The last idle gear of a hobby servo delivers the drive to the output wheel, and so has the most heavily loaded pinion. It runs loosely on a fixed 0.8 mm hardened pin at 350 rpm, greased and in both directions. Heights count from its wheel's underside. An 11-tooth pinion (module 0.25, 22.5°, shift +0.5) drives its 29 teeth and ends at 1.65 mm; its 8 teeth drive a 26-tooth output wheel (module 0.3, 25°, shift -0.4) between 1.8 and 4.2 mm. Both mating axes are 5.1 mm away. A spacer 1.4 mm across lies beneath, and a fixed boss 2.6 mm across ends 4.4 mm up. Stall on 6 V puts 18 N on the small teeth. Plan for 100,000 pieces a year.

Here the load decides: 18 N on eight small teeth. I use 30% glass-filled nylon and mould wheel and pinion as one piece.

The pinion has module 0.3 and a shift of +0.4, which thickens its teeth while the output wheel's -0.4 keeps the centres at 5.1 mm. Each root is one arc, tangent to both flanks, because a sharp corner would raise the stress. The root stress is estimated at 55 MPa at that load, against 66 MPa allowed, and remains to be tested.

The wheel is 1.5 mm thick. The gear is 4.35 mm tall, so its pinion covers the output wheel's whole face and leaves 0.05 mm of end play under the boss. The 0.83 mm bore runs the full height, which limits tilt on the thin pin. Three shallow wells sink the gate stubs, and the pinion's top is bevelled for assembly.

The model, in FreeCAD:

```python
"""Third gear."""

import math
import FreeCAD as App
import Part
from FreeCAD import Vector

HIGH_SEAM = 14.4
LEAD_IN = 0.3
LIP = 0.5
WELL_DEPTH = 0.5
DECK_TOP = HIGH_SEAM - LIP
WELL_FLOOR = DECK_TOP - WELL_DEPTH
RUN_PLAY = 0.03
END_PLAY, AXIAL_GAP = 0.05, 0.15  # at each of a gear stack's three thrust faces, and between the output gear and the cover
WHEEL_GAP = 0.3  # between wheels that overlap: their end play takes 0.2 of it at most, and their tilt 0.09
STAGES = ((0.2, 8, 41, 0.8), (0.2, 9, 42, 0.9), (0.25, 11, 29, 1.5), (0.3, 8, 26, 2.4))
TOOTH_FORMS = ((20, 0.45, -0.45), (22.5, 0.35, -0.35), (22.5, 0.5, -0.07), (25, 0.4, -0.4))  # pressure angle, shift of pinion and wheel
FLANK_DEPTHS = ((0.85, 0.75), (0.85, 0.75), (0.9, 0.75), (0.85, 0.7))  # in modules, for pinion and wheel; a full round root lies below
BACKLASH, ADDENDUM = 0.1, (0.9, 1.0)  # in modules; the addendum for pinion and wheel
TOOTH_LEAD_IN = 0.15  # on the pinions' upper ends
GATE_RING, GATE_WELL_D, GATE_WELL_DEPTH = 2.2, 1.1, 0.25  # three wells under each idle gear sink the stubs of its gates
PAD_HEIGHT = 0.2
FIRST_Z = WELL_FLOOR + PAD_HEIGHT + END_PLAY
WHEEL_Z = [FIRST_Z + sum(s[3] + WHEEL_GAP for s in STAGES[:k]) for k in range(4)]  # underside of each wheel
WHEELS_TOP = WHEEL_Z[3] + STAGES[3][3]
PIN_D = 0.8
PIN_BOSS_Z = WHEELS_TOP + END_PLAY + AXIAL_GAP
ORIGIN, Z_AXIS = Vector(0, 0, 0), Vector(0, 0, 1)


def polar(r, degrees):
    return Vector(r * math.cos(math.radians(degrees)), r * math.sin(math.radians(degrees)), 0)


def turned(points):
    """The solid that a profile of (radius, z) points sweeps around the z axis."""
    corners = [Vector(r, 0, z) for r, z in points]
    return Part.Face(Part.makePolygon(corners + corners[:1])).revolve(ORIGIN, Z_AXIS, 360)


def bore(d, depth, lead_in):
    """A cutter for a hole from z = 0 upward, with a lead-in at its mouth."""
    return turned([(0, 0), (d / 2 + lead_in / 2, 0), (d / 2, lead_in), (d / 2, depth), (0, depth)])


def tip_radius(stage, wheel):
    return STAGES[stage][0] * (STAGES[stage][1 + wheel] / 2 + ADDENDUM[wheel] + TOOTH_FORMS[stage][1 + wheel])


def spline(points):
    curve = Part.BSplineCurve()
    curve.interpolate(points)
    return curve.toShape()


def teeth(stage, wheel):
    """The involute outline of a stage's wheel or pinion, with a tooth on +x. Each root is one arc, tangent to both flanks."""
    module, count = STAGES[stage][0], STAGES[stage][1 + wheel]
    alpha, shift = math.radians(TOOTH_FORMS[stage][0]), TOOTH_FORMS[stage][1 + wheel]
    pitch_r, step = module * count / 2, 360 / count
    base_r, foot_r, tip_r = pitch_r * math.cos(alpha), pitch_r - module * (FLANK_DEPTHS[stage][wheel] - shift), tip_radius(stage, wheel)
    thickness, start_r = math.pi / 2 + 2 * shift * math.tan(alpha) - BACKLASH / 2, max(base_r, foot_r)
    flank = []
    for k in range(5):
        r = start_r + (tip_r - start_r) * (k / 4) ** 1.5
        roll = math.acos(base_r / r)
        flank.append((r, math.degrees(thickness / count + math.tan(alpha) - alpha - math.tan(roll) + roll)))
    rising, falling, foot = [polar(r, -a) for r, a in flank], [polar(r, a) for r, a in flank[::-1]], flank[0][1]

    tooth = [
        spline(rising),
        Part.Arc(rising[-1], Vector(tip_r, 0, 0), falling[0]).toShape(),
        spline(falling),
    ]
    if foot_r < base_r:  # radial below the base circle, clear of the wheel's tips
        rise = Part.LineSegment(polar(foot_r, -foot), rising[0]).toShape()
        fall = Part.LineSegment(falling[-1], polar(foot_r, foot)).toShape()
        tooth = [rise] + tooth + [fall]

    # the root's lowest point, from the angle between its chord and the flank
    half_gap = math.radians(step / 2 - foot)
    dip = math.pi / 2 - half_gap - math.acos(base_r / start_r)
    root_r = foot_r * (math.cos(half_gap) - math.sin(half_gap) * math.tan(dip / 2))
    tooth.append(Part.Arc(polar(foot_r, foot), polar(root_r, step / 2), polar(foot_r, step - foot)).toShape())

    edges = [edge.rotated(ORIGIN, Z_AXIS, k * step) for k in range(count) for edge in tooth]
    return Part.Face(Part.Wire(edges))


def pinion_in_mesh(stage):
    """A stage's pinion with a tooth toward its wheel: on -x for the third, on +x for the others."""
    return teeth(stage, wheel=False).rotated(ORIGIN, Z_AXIS, 180 if stage == 2 else 0)


def wheel_in_mesh(stage):
    """A stage's wheel with a gap toward its pinion: on +x for the third, on -x for the others."""
    return teeth(stage, wheel=True).rotated(ORIGIN, Z_AXIS, (0 if stage == 2 else 180) + 180 / STAGES[stage][2])


stage = 2
height = PIN_BOSS_Z - END_PLAY - WHEEL_Z[2]
axle = PIN_D

face = STAGES[stage][3]
gear = wheel_in_mesh(stage).extrude(Vector(0, 0, face))
pinion = pinion_in_mesh(stage + 1).extrude(Vector(0, 0, height - face))
pinion.translate(Vector(0, 0, face))

# the pinion's teeth lead the next wheel into mesh
tip = tip_radius(stage + 1, wheel=False)
pinion = pinion.cut(turned([
    (tip - TOOTH_LEAD_IN, height),
    (tip + TOOTH_LEAD_IN, height - 2 * TOOTH_LEAD_IN),
    (tip + TOOTH_LEAD_IN, height),
]))

gear = gear.fuse(pinion).removeSplitter()
gear = gear.cut(bore(axle + RUN_PLAY, height, LEAD_IN))
for k in range(3):
    gear = gear.cut(Part.makeCone(GATE_WELL_D / 2, (GATE_WELL_D - GATE_WELL_DEPTH) / 2, GATE_WELL_DEPTH, polar(GATE_RING, k * 120)))

result = gear
Part.show(result)
```
